Lowered on to a wired motor housing, this cover closes it and rests the robot's head on two posts. Measure from the robot's centre and the floor plate's upper face. The posts, 30 x 15 mm, stand at (153.8, ±94.4) and end 31 mm up; a hand on the head puts 25 N on each. M3 screws come from below at (140, ±108.2) and (167.6, ±80.6), and from above at (57.6, ±11.7) into the bridge's tongue, 32.5 mm high. An open channel for leads runs along the bridge's top, in a recess 18.6 mm wide and 3 mm deep; the cover shuts it as far as the centre. Two servos, 28.5 mm high, have 20.5 mm horns that pass the walls 100 mm out on the diagonals; they may run at 69 °C and need moving air. Two M2.5 screws from above hold each servo to the cover, at (95.3, ±51.8) and (120.8, ±60.2). A 25 mm switch tower at (100, 0) comes up flush with the top at 35 mm, and an inlet panel, 26 x 26 mm, stands in the rear wall, 149.5 mm out on the diagonal. An outer band, 4.5 mm thick, is screwed to the side at y = ±41 and ±50, 26 and 8 mm up. Its top lies 3.5 mm up at the corners and climbs past the roof between y = ±69; its hand grip leaves the side open between y = ±29.9, up to 12 mm. 100 a year.

The servos' heat asks for PETG. Printing the cover on its top lets the sockets and bosses stand upright, with the open side last.

Walls are 2.4 mm, thinned to 1.5 mm in front of the servos, and the roof 2.5 mm. The post sockets are 31 mm deep and closed by 4 mm above, where the 25 N lands. Inserts for the floor and band screws go into 4 mm holes, 7.5 mm deep.

The cover has to pass the horns on its way down, so each wall has a slot 22.5 mm wide, open below. That cuts the wall's load path, and a lintel 10 mm wide over each servo carries it across. At the rear it runs on over the inlet's panel to the post socket.

Air enters by ten slots, 3 mm wide and 11 mm high, low in the side wall. It leaves by six slots of 3 x 26 mm over each servo, so the warm air rises past the cases. A 25.6 mm hole passes the switch tower.

CAD program (build123d, mm):

```python
"""Right cover, where it sits on the robot: x and y from the centre, y to the rear, z up from the table. The floor plate's upper face is at z = 354, Z_FLOOR."""

import functools
import math
from build123d import *

ROOT2 = math.sqrt(2)
FAR = 500
UP = (Align.CENTER, Align.CENTER, Align.MIN)
DOWN = (Align.CENTER, Align.CENTER, Align.MAX)
PLAY, SLIDE = 0.2, 0.3  # a side, where prints push together and where they slide
LEAD_IN = 0.6
EDGE_R = 0.8
M3_COARSE = 3.6
INSERT_D = 4
INSERT_HOLE_L = 7.5
BOSS_D = 8.4
BAND_PLAN = (186.5, 193.5, 162.5, 179, 55, 20)
HOUSING_PLAN = (182, 188.7, 150, 150, 50.5, 15)
POST_W = 30
POST_D = 15
POST_L = 351
POST_R, POST_T, Z_POST = 175.5, 42, 32
POST_PLUG_HEAD = 2
SOCKET_WALL = 3.5
Z_UNDER, FLOOR_T, Z_TOP = 351.5, 2.5, 389
WALL, ROOF_T = 2.4, 2.5
Z_FLOOR, Z_CEILING = Z_UNDER + FLOOR_T, Z_TOP - ROOF_T
FACE_T, BROW_INSET = 18, 1.3
BRIDGE_X = 52
LID_W = 18
VENT_W, VENT_PITCH = 3, 6
GRILLE_AT, GRILLE_L, GRILLE_SLOTS = (5, 31), 26, 6  # over each servo: along its case, behind its front; clear of the pads, with 3.5 of roof to the screws' wells
INTAKE_H, INTAKE_Y = 11, [VENT_PITCH * (k + 0.5) for k in range(-5, 5)]  # under the hand grips
NOSE_SCREW = (57.6, 11.7)
POST_SCREW_T = 19.5  # to each side of a post
BAND_T, Z_BAND, BAND_H, Z_PEAK = 4.5, 322.5, 35, 400
Z_BAND_TOP = Z_BAND + BAND_H
SLOPE = math.tan(math.radians(30))
RISE_Y = 69
PEAK_Y = RISE_Y - SLOPE * (Z_PEAK - Z_BAND_TOP)
BAND_SCREWS = [(41, 380), (50, 362)]  # y, z
SERVO_W = 28.5
SERVO_L = 46.5
SERVO_NOSE = 11.25
SERVO_TOP_HOLES = [(4, 11), (28, 23)]  # screwed to the cover
SERVO_WALL = 1.5
HORN_D = 20.5
HORN_ROOM, LINTEL_L, LINTEL_W = HORN_D + 2, 60, 10
AXIS_R, Z_AXIS, SERVO_T = 100, Z_FLOOR + SERVO_W / 2, FACE_T + SERVO_WALL + SLIDE
Z_SERVO_TOP = Z_FLOOR + SERVO_W
SWITCH_X = 100
TOWER_D = 25
JACK_R = 149.5
PANEL_W = 26
PANEL_H = 26


def rt(r, t, sx=1, sy=-1):
    return sx * (r + t) / ROOT2, sy * (r - t) / ROOT2


def facing_drum(r, t, z, sx=1, sy=-1):
    """On a housing's face: z points along the servo shaft, out of the housing, x outward along the diagonal."""
    return Plane((*rt(r, t, sx, sy), z), (sx, sy, 0), (-sx, sy, 0))


def upright(r, t, z, sx=1, sy=-1):
    """z points up, x outward along the diagonal."""
    return Plane((*rt(r, t, sx, sy), z), (sx, sy, 0), (0, 0, 1))


def outline(plan, inset=0, z=0):
    """The eight-sided plan that housing and band share."""
    x, r, front, rear, side_r, end_r = (v - inset for v in plan)
    reach = r * ROOT2
    half = [(reach - front, -front), (x, x - reach), (x, reach - x), (reach - rear, rear)]
    with BuildSketch(Plane.XY.offset(z)) as sketch:
        Polygon(*half, *[(-a, b) for a, b in half[::-1]], align=None)
        fillet([v for v in sketch.vertices() if abs(v.X) > x - 1], side_r)
        fillet([v for v in sketch.vertices() if v.Y > rear - 0.1 or v.Y < 0.1 - front], end_r)
    return sketch.sketch


def wedge(x, t, z=0):
    """All on the right that lies beyond x and between the two planes at t."""
    with BuildSketch(Plane.XY.offset(z)) as sketch:
        Polygon((x, t * ROOT2 - x), (FAR, t * ROOT2 - FAR), (FAR, FAR - t * ROOT2), (x, x - t * ROOT2), align=None)
    return sketch.sketch


def trapezium(plane, low, high, z0, z1):
    """Half widths low at z0 and high at z1."""
    with BuildSketch(plane) as sketch:
        Polygon((-low, z0), (low, z0), (high, z1), (-high, z1), align=None)
    return sketch.sketch


def socket(thick, wide, depth):
    """Room from its mouth at z = 0 downward, with a lead-in on all sides but the outer one, +x."""
    with BuildPart() as room:
        Box(thick, wide, depth, align=DOWN)
        with BuildSketch(Plane.XY.offset(-LEAD_IN)):
            Rectangle(thick, wide)
        with BuildSketch():
            with Locations((-LEAD_IN / 2, 0)):
                Rectangle(thick + LEAD_IN, wide + 2 * LEAD_IN)
        loft()
    return room.part


def post_socket(depth):
    """The post bears on the outer side, where its screw draws it."""
    return Pos(-SLIDE, 0, 0) * socket(POST_D + 2 * SLIDE, POST_W + 2 * SLIDE, depth)


NOSE_SCREWS = [(NOSE_SCREW[0], sy * NOSE_SCREW[1]) for sy in (-1, 1)]  # into the bridge's tongue, from below and from above
COVER_SCREWS = NOSE_SCREWS + [rt(POST_R, POST_T + s * POST_SCREW_T, 1, sy) for sy in (-1, 1) for s in (-1, 1)]


def housing_plan(z, wall=0):
    return outline(HOUSING_PLAN, wall, z) & wedge(BRIDGE_X, FACE_T + wall, z)


def brow():
    """Above the band the cover stands out nearly flush with it."""
    with BuildPart() as part:
        z = Z_BAND_TOP + PLAY
        with BuildSketch(Plane.XY.offset(z)) as plan:
            add(outline(BAND_PLAN, BROW_INSET) & wedge(BRIDGE_X, FACE_T))
            fillet([v for v in plan.vertices() if math.isclose(v.X - abs(v.Y), FACE_T * ROOT2) and v.X > BRIDGE_X + 1], 2 * EDGE_R)
        extrude(amount=Z_TOP - z)
        chamfer(part.edges().group_by(Axis.Z)[-1], LEAD_IN)
        seat = trapezium(Plane.YZ.offset(HOUSING_PLAN[0]), RISE_Y + 2 * PLAY, PEAK_Y + 2 * PLAY, Z_BAND_TOP, Z_PEAK)
        extrude(seat, BAND_T, mode=Mode.SUBTRACT)
    return part.part


@functools.cache
def housing_cover():
    with BuildPart() as part:
        extrude(housing_plan(Z_FLOOR), Z_BAND_TOP + PLAY - Z_FLOOR)
        add(brow())
        extrude(housing_plan(Z_FLOOR, WALL), Z_CEILING - Z_FLOOR, mode=Mode.SUBTRACT)
        with Locations((BRIDGE_X, 0, Z_FLOOR)):  # blunts the walls' ends beside the bridge's tongue
            Box(2 * WALL, 2 * (BRIDGE_X - (FACE_T + WALL) * ROOT2 + 2 * LEAD_IN), Z_CEILING - Z_FLOOR, align=UP, mode=Mode.SUBTRACT)
        with Locations((PLAY, 0, Z_CEILING)):  # shuts its half of the bridge's channel
            Box(BRIDGE_X + LEAD_IN, LID_W, ROOF_T, align=(Align.MIN, Align.CENTER, Align.MIN))
        with BuildSketch(Plane.XY.offset(Z_FLOOR)):  # post sockets and screw bosses
            for sy in (-1, 1):
                with Locations(upright(POST_R + POST_D / 2, POST_T, 0, 1, sy)):
                    Rectangle(2 * (POST_D + SOCKET_WALL), 2 * POST_SCREW_T + BOSS_D)
                with Locations((HOUSING_PLAN[0], sy * (BAND_SCREWS[0][0] + BAND_SCREWS[1][0]) / 2)):
                    RectangleRounded(2 * (INSERT_HOLE_L + 2), BAND_SCREWS[1][0] - BAND_SCREWS[0][0] + BOSS_D, 2)
            add(housing_plan(0, 1), mode=Mode.INTERSECT)
        extrude(amount=Z_CEILING - Z_FLOOR)
        for sy in (-1, 1):
            with Locations(upright(POST_R, POST_T, Z_FLOOR, 1, sy).location * Rot(180, 0, 0)):
                room = post_socket(Z_POST + POST_L + POST_PLUG_HEAD - Z_FLOOR)
                add([room, room.mirror(Plane.YZ.offset(-SLIDE))], mode=Mode.SUBTRACT)
            with BuildSketch(facing_drum(AXIS_R, FACE_T, Z_AXIS, 1, sy)):  # the cover comes down over the horn
                Circle(HORN_ROOM / 2)
                with Locations((0, sy * SERVO_W / 4)):
                    Rectangle(HORN_ROOM, SERVO_W / 2)
            extrude(amount=-WALL, mode=Mode.SUBTRACT)
            with Locations(upright(AXIS_R - SERVO_NOSE + SERVO_L / 2, FACE_T + SERVO_WALL + WALL / 2, Z_FLOOR, 1, sy)):  # the servo stands a little into the wall
                Box(SERVO_L + 2 * SERVO_WALL, WALL, SERVO_W, align=UP, mode=Mode.SUBTRACT)
            with Locations(upright(AXIS_R, FACE_T + WALL + LINTEL_W / 2, Z_SERVO_TOP, 1, sy)):  # carries the wall's load across the horn's slot
                Box(LINTEL_L, LINTEL_W, Z_CEILING - Z_SERVO_TOP, align=UP)
            with Locations(*[upright(AXIS_R + a, SERVO_T + b, Z_SERVO_TOP, 1, sy) for a, b in SERVO_TOP_HOLES]):  # pads on the servo
                Cylinder(11 / 2, Z_CEILING - Z_SERVO_TOP, align=UP)
                with Locations((0, 0, FLOOR_T)):
                    CounterSinkHole(2.8 / 2, 5.6 / 2, FLOOR_T, 90)
                    Cylinder(6 / 2, Z_TOP - Z_SERVO_TOP, align=UP, mode=Mode.SUBTRACT)
            with Locations(*[Plane.YZ.offset(HOUSING_PLAN[0]).location * Pos(sy * y, z) for y, z in BAND_SCREWS]):
                Cylinder(INSERT_D / 2, INSERT_HOLE_L, align=DOWN, mode=Mode.SUBTRACT)
            with BuildSketch(upright(AXIS_R + GRILLE_AT[0], SERVO_T + GRILLE_AT[1], Z_CEILING, 1, sy)):  # grille over the servo
                with GridLocations(VENT_PITCH, 0, GRILLE_SLOTS, 1):
                    SlotOverall(GRILLE_L, VENT_W, rotation=90)
            extrude(amount=ROOF_T, mode=Mode.SUBTRACT)
        with Locations(*[(x, y, Z_FLOOR) for x, y in COVER_SCREWS[2:]]):
            Cylinder(INSERT_D / 2, INSERT_HOLE_L, align=UP, mode=Mode.SUBTRACT)
        with Locations(*[(x, y, Z_CEILING) for x, y in NOSE_SCREWS]):
            Cylinder(M3_COARSE / 2, ROOF_T, align=UP, mode=Mode.SUBTRACT)
    return part.part


def intakes(places):
    """Slots low in the side wall, where the air comes in that leaves by the grilles."""
    with BuildSketch(Plane.YZ.offset(HOUSING_PLAN[0])) as sketch:
        with Locations(*[(y, Z_FLOOR) for y in places]):
            SlotOverall(2 * INTAKE_H, VENT_W, rotation=90)
    return sketch.sketch


with BuildPart() as part:
    add(housing_cover())
    extrude(intakes(INTAKE_Y), -WALL, mode=Mode.SUBTRACT)
    with Locations((SWITCH_X, 0, Z_CEILING)):  # passes over the motor switch
        Cylinder(TOWER_D / 2 + SLIDE, ROOF_T, align=UP, mode=Mode.SUBTRACT)
        Cone(TOWER_D / 2 + SLIDE + LEAD_IN, TOWER_D / 2 + SLIDE, LEAD_IN, align=UP, mode=Mode.SUBTRACT)
    with Locations(upright(JACK_R, FACE_T + WALL / 2, Z_FLOOR, 1, 1)):  # comes down round the inlet's panel
        Box(PANEL_W + 2 * SLIDE, WALL, PANEL_H + SLIDE, align=UP, mode=Mode.SUBTRACT)
    with BuildSketch(facing_drum(0, FACE_T + WALL, 0, 1, 1)):  # runs the lintel on to the post's socket, to carry the wall's load across the panel
        start, step, end, low = AXIS_R + LINTEL_L / 2, AXIS_R - SERVO_NOSE + SERVO_L + 1, POST_R - POST_D / 2 - 1, Z_FLOOR + PANEL_H + SLIDE
        Polygon(*[(r, -z) for r, z in ((start, Z_CEILING), (end, Z_CEILING), (end, low), (step, low), (step, Z_SERVO_TOP), (start, Z_SERVO_TOP))], align=None)
    extrude(amount=-LINTEL_W)

result = part.part
```
